- Closes one end of a greased bearing housing on a vibrating stone screen, around a shaft turning at 970 rpm. It keeps grease in and rain and abrasive dust out for 20,000 h.
- Datum: the housing's end face, outward positive.
- Housing: 400 mm outside, bore 309.9 mm, eight M12 threads on a 355 mm circle.
- Bearing outer ring: 310 mm across, pressed in, its face at -7.5 mm. It may creep outward by 0.5 mm at most.
- Seal ring, turning with the shaft: hub 150 mm in diameter; disc 230 mm, its face at +18 mm. The disc carries two ring-shaped teeth, 6 mm wide, at mean radii of 90 and 107 mm, with tips at +11 mm. It floats 0.6 mm endwise either way.
- A weight sweeps past at +34 mm.
- The assembled unit enters through a 420 mm hole.
- Everything shakes at 4.2 g.
- 160 a year.

The cover must seal a turning shaft in grit for 20,000 h. A rubbing lip on the 150 mm hub would run at π x 0.15 x 16.2 = 7.6 m/s, so I use a labyrinth that touches nothing.

It is a disc of S235, 400 mm across and 16 mm thick, turned because every working face is round. The bore is 151.5 mm, 0.75 mm clear of the hub all round. Two grooves, 7.5 mm wide and 7 mm deep, take the ring's teeth with 0.75 mm at each flank and 2 mm at the tips, more than the 0.6 mm float.  Two small grooves in the bore hold a collar of grease.

A 309.75 mm spigot centres the cover in the housing. It is 7.2 mm long and stops 0.3 mm short of the outer ring. The screws therefore close the joint on the housing, yet the ring can't creep further than that. Eight 13.5 mm holes take the M12 screws.

CAD program (build123d, mm):

```python
"""Bearing cover. z = 0 bears on the housing; the spigot stops just short of the outer ring, and keeps it from creeping out."""

from build123d import *

BEARING_OD = 310
BEARING_B = 72
COLLAR = 8
SHOULDER_D = 284
END_FLOAT = 1  # the housing's shoulder is so much wider than the shaft's collar, and the rollers stand off the inner ribs
SHOULDER = COLLAR + END_FLOAT / 2
HOUSING_END = 88
HOUSING_D = 400
SEAT_ROOT_R = 3
COVER_T, COVER_PCD, COVER_SCREWS, COVER_PLAY, COVER_RELIEF = 16, 355, 8, 0.25, 0.3
COVER_REACH = HOUSING_END - SHOULDER - BEARING_B - COVER_RELIEF
SEAL_D = 150
SEAL_GAP = 0.75
TEETH_R, TOOTH_W, TOOTH_H = (90, 107), 6, 7  # labyrinth
GREASE_GROOVE, GREASE_GROOVES_AT = (3.15, 2.5), (5, 11)  # width and depth, in the cover's bore
EDGE = 1
CLEAR = {6: 6.6, 8: 9, 10: 11, 12: 13.5, 16: 17.5, 20: 22}
DOWN = (Align.CENTER, Align.CENTER, Align.MAX)


def circle_of(pcd, count, z=0, start=0, pitch=None):
    return [Rot(0, 0, start + n * (pitch or 360 / count)) * Pos(pcd / 2, 0, z) for n in range(count)]


def cover_screws(z):
    return circle_of(COVER_PCD, COVER_SCREWS, z, 180 / COVER_SCREWS)


def drill(places, d, depth):
    with Locations(*places):
        Cylinder(d / 2, depth, align=DOWN, mode=Mode.SUBTRACT)


def corners_at(section, *points):
    return [section.vertices().sort_by_distance(Vector(point))[0] for point in points]


bore, spigot, reach = SEAL_D / 2 + SEAL_GAP, (BEARING_OD - COVER_PLAY) / 2, -COVER_REACH
with BuildPart() as part:
    with BuildSketch(Plane.XZ) as section:
        Polygon((bore, 0), (SHOULDER_D / 2, 0), (SHOULDER_D / 2, reach), (spigot, reach), (spigot, 0),
                (HOUSING_D / 2, 0), (HOUSING_D / 2, COVER_T), (bore, COVER_T), align=None)
        chamfer(corners_at(section, (spigot, reach), (HOUSING_D / 2, COVER_T), (bore, COVER_T)), EDGE)
        fillet(corners_at(section, (SHOULDER_D / 2, 0)), SEAT_ROOT_R)
        with Locations(*[(r, COVER_T) for r in TEETH_R]):
            Rectangle(TOOTH_W + 2 * SEAL_GAP, 2 * TOOTH_H, mode=Mode.SUBTRACT)
        with Locations(*[(bore, z) for z in GREASE_GROOVES_AT]):
            Rectangle(2 * GREASE_GROOVE[1], GREASE_GROOVE[0], mode=Mode.SUBTRACT)
    revolve(axis=Axis.Z)
    drill(cover_screws(COVER_T), CLEAR[12], COVER_T)

result = part.part
```
